Three upright plates form the lifting arm of a small loader, and near the front of their lower edge something must hold them parallel. From the arm's centre plane, the inner faces of the outer plates are at ±94 mm; the middle plate is 6 mm thick and can have a hole to suit. All are weldable structural steel. When the machine turns against a wall, about 1 kN pushes sideways across the plates at their front ends, 330 mm from this piece. A stouter tube ties all three plates at the rear, 450 mm from this piece; another above it joins only the middle plate to one outer plate. An actuator's body passes about 25 mm above this piece's axis at its nearest. Rain and mud reach it. The rate is 20 a year.

A tube suits this: it passes the middle plate through one round hole and meets the outer plates with square ends, so a straight saw cut at 188 mm finishes it.

The outside diameter is 27 mm, which leaves about 11 mm under the actuator. With a 3 mm wall the section is 226 mm², and 1 kN along it gives only 4 MPa. The push also racks the plates, which bends the tube at its welds. Suppose that the outer plates share the push and the middle one takes none. Their front ends then bring half of 1 kN on 330 mm, or 165 Nm, to each end of the tube. Behind it they bend in an S as far as the rear tube, which adds half of 1 kN on half of 450 mm, or 113 Nm. With a section modulus of 1225 mm³, these 278 Nm give 227 MPa. S355 yields at 355 MPa, so the tube is strong enough, with a factor of 1.6. The wall is thick enough to take a fillet weld all round without burning through, and the diameter spreads that weld over 85 mm of plate, which resists tilting.

S355 matches the plates it is welded to. The outer plates need no holes here, because the tube butts against them, and once welded they also close its ends against water.

CAD program (FreeCAD, mm):

```python
"""Brace tube. It lies along z, with z = 0 at the inner face of one outer plate; the arm's centre plane is at z = 94."""

import FreeCAD as App
import Part
from FreeCAD import Vector

PLATE_T = 6
ARM_X = 100
BRACE_D = 27
BRACE_WALL = 3
BRACE_L = 2 * (ARM_X - PLATE_T)

outside = BRACE_D
bore = BRACE_D - 2 * BRACE_WALL
length = BRACE_L

piece = Part.makeCylinder(outside / 2, length)
piece = piece.cut(Part.makeCylinder(bore / 2, length + 2, Vector(0, 0, -1)))

result = piece
Part.show(result)
```
